Fingers lift this latch to free a robot's water tank, then pull the full 60 N tank out by it; pushed home, the tank must lock by itself. Heights are from the tank's floor, distances from the line through two posts. The posts are 50 mm apart, hang from a roof at 45.5 and end at 5 with 9 mm washers; they taper from 7.8 to 7.1 mm. Between them, 1 mm ahead, a 10 mm spring, round a post that ends at 17, presses down with 6 to 9 N. The room is 83 mm wide and reaches from 29.5 behind to 8 ahead; the tank's face leaves an opening 81.5 wide and 25 high. The steel deck lies from -7 to -5, with a slot 28 mm wide from 8.5 behind to 0.5 ahead of the line. On its way in and out, the tank passes over the edge of the robot's shell, which lies from 29.5 to 26.5 behind the locked latch's posts and reaches up to -1. A careless pull on the locked tank reaches 100 N. 3,000 a year.

Acetal slides on the posts without grease and springs back from knocks. One moulding does everything.

Two sleeves, 33 mm long, ride on the posts. Fingers pull about 16 mm behind them; with a friction of 0.2 a sleeve would bind only if shorter than 2 × 0.2 × 16 = 6.4 mm. The sleeves' tops meet the roof after 7.5 mm of lift.

A tooth 24 mm wide reaches to -8, through the deck. Lifted fully, its tip clears the deck by 4.5 mm, but the shell's edge by only 0.5 mm, so the lift can't be made shorter. A 100 N pull acts 6 mm below its root and bends it with 600 / 29 mm³ = 21 MPa. Two ramps ahead of the tooth rise at 33 degrees, ride up the shell's edge and lift the latch by 7 mm as the tank slides in.

The finger box is 80.3 mm wide and open below and behind. Its roof has a pocket behind a 5 mm lip, so finger tips can hook in and pull. A low boss centres the spring.

The part in CadQuery (millimetres):

```python
"""Latch. A finger box that lifts its tooth out of the deck. It is drawn about its own middle in y.
+x is ahead; the tank's floor is at z = 148, the line through the posts at x = -170.5."""

from math import acos, atan2, cos, degrees, hypot, radians, sin
import cadquery as cq

SIDES = (1, -1)  # left, right
DRAFT = 0.6  # on moulded walls
SHUT_OFF = 4  # where one half of a mould shuts on the other
COVE, RIB_COVE = 1.25, 0.8  # inside corners of mouldings: between walls, and at the roots of ribs and bosses
SEAM = 0.6  # between neighbouring covers
HALF = 200
WALL = 3
THIN = 2.5
TANK_Z = (148, 284)
GRIP_Y = (20.5, 102)
SHELF_Z = 165
LATCH_BACK, LATCH_LIFT, LATCH_FOOT, HOOK_H = -178, 7.5, (153, 186), 6
NICHE_Z = LATCH_FOOT[1] + LATCH_LIFT
LATCH_HALF = (GRIP_Y[1] - GRIP_Y[0]) / 2 - SEAM
LATCH_POSTS, SPRING_POST, TOOTH_Z, TOOTH_W = [(-170.5, s * 25) for s in SIDES], (-169.5, 0), 140, 24


def block(x0, x1, y0, y1, start, end, draft=0):
    """A block from z = start to z = end; with draft it narrows toward the end."""
    origin = ((x0 + x1) / 2, (y0 + y1) / 2, start)
    if end > start:
        base = cq.Workplane("XY", origin=origin).rect(x1 - x0, y1 - y0)
    else:
        base = cq.Workplane("YX", origin=origin).rect(y1 - y0, x1 - x0)
    return base.extrude(abs(end - start), taper=draft)


def polar(r, angle, about=(0, 0)):
    return about[0] + r * cos(radians(angle)), about[1] + r * sin(radians(angle))


def link(p, rp, q, rq):
    """Two circles and the tangents between them."""
    way, lean = degrees(atan2(q[1] - p[1], q[0] - p[0])), degrees(acos((rp - rq) / hypot(q[0] - p[0], q[1] - p[1])))
    return (
        cq.Workplane("XY", origin=(0, 0, LATCH_FOOT[0]))
        .moveTo(*polar(rp, way + lean, p))
        .threePointArc(polar(-rp, way, p), polar(rp, way - lean, p))
        .lineTo(*polar(rq, way - lean, q))
        .threePointArc(polar(rq, way, q), polar(rq, way + lean, q))
        .close()
    )


def sharp_edges(part):
    """The edges at which two faces meet in a sharp inside corner."""
    solid = part.solids().val()

    def is_sharp(edge):
        faces = edge.ancestors(solid, "Face").Faces()
        if len(faces) < 2:
            return False
        middle = edge.positionAt(0.5)
        a, b = (face.normalAt(middle) for face in faces[:2])
        # a step out of one face and into the other stays in the material only at an inside corner
        return degrees(a.getAngle(b)) > 30 and solid.isInside(middle + (a - b) * 0.01)

    return part.edges().filter(is_sharp)


def finger_room():
    """Its sides lean, as the mould shuts along their edges."""
    half, heights = LATCH_HALF - 2.1, (TANK_Z[0], SHELF_Z - WALL)
    return (
        block(-HALF - 5, 0, -half, half, *heights, SHUT_OFF)
        .intersect(block(-2 * HALF, LATCH_BACK - 0.2, -HALF, HALF, *heights, DRAFT))
        .edges("not <Z")
        .fillet(COVE)
    )


def hook_room(wall=0):
    """The pocket's roof rises behind its lip, so that the finger tips can pull the tank."""
    x0, x1 = 5.7 - HALF - wall, LATCH_BACK - 0.4 + wall
    z0, z1 = SHELF_Z - WALL - COVE, SHELF_Z - WALL + HOOK_H + wall
    outline = cq.Sketch().rect(x1 - x0, 2 * (26 + wall)).vertices().fillet(1.5 + wall).reset()
    return (
        cq.Workplane("XY", origin=((x0 + x1) / 2, 0, z0))
        .placeSketch(outline)
        .extrude(z1 - z0, taper=DRAFT)
        .faces(">Z")
        .edges()
        .fillet(COVE)
    )


half, low = LATCH_HALF, TANK_Z[0]
posts = LATCH_POSTS

part = block(-HALF + 0.5, LATCH_BACK + THIN, -half, half, low, NICHE_Z - LATCH_LIFT, DRAFT)
part = part.cut(block(-HALF - 5, LATCH_BACK + 0.2, -half - 5, half + 5, NICHE_Z, SHELF_Z, DRAFT))
# the shelf's two side edges
part = part.edges().filter(lambda e: abs(e.Center().z - SHELF_Z) < 0.1 and abs(e.Center().y) > half - 5).fillet(3)
part = part.union(hook_room(2.2)).cut(finger_room()).cut(hook_room())

part = part.union(block(LATCH_BACK + 1, posts[0][0] + 7, -half + 6, half - 6, LATCH_FOOT[0], LATCH_FOOT[0] + THIN))
for x, y in posts:  # sleeves 33 long, which don't cock
    part = part.union(link((x, y), 5.9, (LATCH_BACK + 1.3, y), 0.9).extrude(LATCH_FOOT[1] - LATCH_FOOT[0], taper=DRAFT))
part = sharp_edges(part).fillet(RIB_COVE)

# the spring's seat
part = part.union(cq.Workplane("XY", origin=(*SPRING_POST, LATCH_FOOT[0])).circle(7.4 / 2).extrude(THIN + 1.2))
part = part.cut(
    cq.Workplane("YX", origin=(0, 0, LATCH_FOOT[1]))
    .pushPoints([(y, x) for x, y in posts])
    .circle(8.05 / 2)
    .extrude(LATCH_FOOT[1] - LATCH_FOOT[0], taper=0.52)
)

tooth = (
    cq.Workplane("XZ")
    .polyline([(LATCH_BACK - 0.2, low), (LATCH_BACK - 0.1, TOOTH_Z), (LATCH_BACK + 0.6, TOOTH_Z), (LATCH_BACK + THIN, low)])
    .close()
    .extrude(TOOTH_W / 2, both=True)
)
part = part.union(tooth)

ramp = (
    cq.Workplane("XZ")
    .polyline([
        (LATCH_BACK + 0.5, TOOTH_Z),
        polar(15, 33, (LATCH_BACK + 0.5, TOOTH_Z)),
        (LATCH_BACK + 13.3, LATCH_FOOT[0]),
        (LATCH_BACK + 0.5, LATCH_FOOT[0]),
    ])
    .close()
    .extrude(half, both=True)
)
for s in SIDES:  # they lift it as the tank slides in
    part = part.union(ramp.intersect(block(-HALF, 0, s * 8 - 1.1, s * 8 + 1.1, LATCH_FOOT[0], TOOTH_Z, DRAFT)))

result = part
```
